Task: close the gear case at the end of a floor robot's sweeping roller, and carry the outer ends of its shafts. 100,000 a year.

Datum: the roller's axis in the case's open face; y up, z outward, mm. The chamber is three overlapping rounds: 25 across at y 0, 31.6 at y 16.8 and 27.6 at y 36, with walls 2 thick. Pilot holes for 2.2 screws are at x ±18.8, y 23 and at x 0, y 54.

At y 0 the output gear ends at z -5.2. It has a 2.25 bore, 5 deep, that needs a fixed steel pivot, and it mustn't drift outward. At stall it loads that pivot with 20 N, 7 inside the face. At y 16.8 a fixed 3 mm pin ends at z 4.7; a gear 29.8 across turns on it and reaches z -0.4. At y 36 the motor's 2.3 shaft ends at z 1.5 and must turn freely; its pinion reaches z -0.3.

Hair and grit surround the case. Keep within 15 below the axis, because the floor is near, and within 12 outward. From z 2.4 outward the robot's chassis lies only 3 below the axis.

The lid is a flat 2 mm plate with the case's outline, moulded in acetal. The gear can rub on it without wearing quickly.

Three bosses stand 4.2 mm out from the plate, where there is room, so the chamber stays free. The one on the roller's axis has a blind 1.98 mm hole, 5 mm deep, for a pressed 2 mm steel pin. The stall load of 20 N at 7 mm bends this pin with 140 Nmm, about 180 MPa, which steel carries.

The second boss takes the fixed pin's end in a 3.12 mm hole. The third has a 4 mm hole that clears the motor's shaft. All three are closed outside, which keeps hair out.

A 4 mm peg beside the axis reaches 5 mm inward and ends 0.2 mm from the output gear, to stop its drift.

The plate reaches 14.5 mm below the axis. The lowest boss reaches 2.6 mm below it and clears the chassis by 0.4 mm. Three 2.5 mm holes take the screws. The mould needs no side cores.

The part in build123d (millimetres):

```python
"""Roller gear lid. z = 0 is the motor side of the case; the case's open face, the brief's datum, is at z = 16.5."""

import math
from build123d import *

WALL = 2
STEP = 3  # the deepest wall that goes without draft, but for press seats; also how far the pins' holes go on past the plate
DRAFT, DEEP_DRAFT = 1, 0.6
PLAY = 0.2
SNUG = 0.99  # a moulded hole, as a share of the pin that is pressed into it
SMALL_BOSS = 5
SMALL_CLEAR = 2.5
EAR = 2.5  # how far the hole for the motor's shaft goes on past the plate
MODULE = 0.8
PINION = 12
ROLLER_STEP_GEAR, ROLLER_STEP_PINION, ROLLER_GEAR = 36, 14, 28
GEAR_PIN = 3
STEP_AT = MODULE * (ROLLER_STEP_PINION + ROLLER_GEAR) / 2
ROLLER_MOTOR_AT = STEP_AT + MODULE * (PINION + ROLLER_STEP_GEAR) / 2
DRIVE_DEPTH = 16.5
DRIVE_GEAR_Z = 5.3
ROLLER_GEAR_T = 6
DRIVE_SCREWS = [(-18.8, 23), (18.8, 23), (0, 54)]


def outline(*corners):
    """A polygon; a corner (x, y, r) is rounded."""
    with BuildSketch() as sketch:
        Polygon(*[corner[:2] for corner in corners], align=None)
        for x, y, radius in (corner for corner in corners if len(corner) == 3):
            fillet(sketch.vertices().sort_by_distance((x, y, 0))[0], radius)
    return sketch.sketch


def discs(diameter, *centres):
    with BuildSketch() as sketch:
        with Locations(*(centres or [(0, 0)])):
            Circle(diameter / 2)
    return sketch.sketch


def merged(*sketches, less=(), within=None):
    with BuildSketch() as sketch:
        add(sketches)
        if within is not None:
            add(within, mode=Mode.INTERSECT)
        if less:
            add(less, mode=Mode.SUBTRACT)
    return sketch.sketch


def drafted(sketch, start, end, draft=DRAFT, on=Plane.XY):
    """The sketch raised from one height to another; its sides lean in by the draft."""
    way, solids = math.copysign(1, end - start), []
    for face in sketch.faces():
        solid = Solid.extrude(face, (0, 0, end - start))
        if draft:
            sides = [side for side in solid.faces() if abs(side.normal_at().Z) < 0.5]
            solid = solid.draft(sides, Plane(origin=(0, 0, 0), z_dir=(0, 0, way)), draft)
        solids.append(solid.moved(on.location * Pos(0, 0, start)))
    return solids


def pad(sketch, start, end, draft=DRAFT, on=Plane.XY):
    add(drafted(sketch, start, end, draft, on))


def pocket(sketch, start, end, draft=DRAFT, on=Plane.XY):
    add(drafted(sketch, start, end, draft, on), mode=Mode.SUBTRACT)


def cores(diameter, centres, mouth, bottom):
    """Cored holes; deep ones narrow from the mouth."""
    return drafted(discs(diameter, *centres), mouth, bottom, DEEP_DRAFT if abs(mouth - bottom) > STEP + 0.01 else 0)


def holes(diameter, centres, mouth, bottom):
    add(cores(diameter, centres, mouth, bottom), mode=Mode.SUBTRACT)


def seats(diameter, centres, mouth, bottom):
    """Straight holes, for what is pressed in."""
    pocket(discs(diameter, *centres), mouth, bottom, 0)


def drive_plan(grow=0):
    with BuildSketch() as sketch:
        add([discs(25 + 2 * grow), discs(31.6 + 2 * grow, (0, STEP_AT)), discs(27.6 + 2 * grow, (0, ROLLER_MOTOR_AT))])
        lower, upper = math.asin(3.3 / STEP_AT), math.asin(2 / (ROLLER_MOTOR_AT - STEP_AT))
        at = lambda r, y, a: ((r + grow) * math.cos(a), y + (r + grow) * math.sin(a))
        side = [at(12.5, 0, -lower), at(15.8, STEP_AT, -lower), at(15.8, STEP_AT, upper), at(13.8, ROLLER_MOTOR_AT, upper)]
        add(outline(*side, *[(-x, y) for x, y in reversed(side)]))
    return sketch.sketch


top = DRIVE_DEPTH + WALL
with BuildPart() as lid:
    pad(merged(drive_plan(WALL), discs(SMALL_BOSS + 0.4, *DRIVE_SCREWS)), DRIVE_DEPTH, top, 0)
    pad(merged(discs(5.2), discs(GEAR_PIN + 3.5, (0, STEP_AT)), discs(7, (0, ROLLER_MOTOR_AT))), top, top + 4.2)
    pad(discs(4, (0, -4.5)), DRIVE_DEPTH, DRIVE_GEAR_Z + ROLLER_GEAR_T + PLAY)  # thrust pad for the output gear
    seats(2 * SNUG, [(0, 0)], DRIVE_DEPTH, top + STEP)
    holes(GEAR_PIN + 0.12, [(0, STEP_AT)], DRIVE_DEPTH, top + STEP)
    holes(4, [(0, ROLLER_MOTOR_AT)], DRIVE_DEPTH, top + EAR)
    holes(SMALL_CLEAR, DRIVE_SCREWS, DRIVE_DEPTH, top)

result = lid.part
```
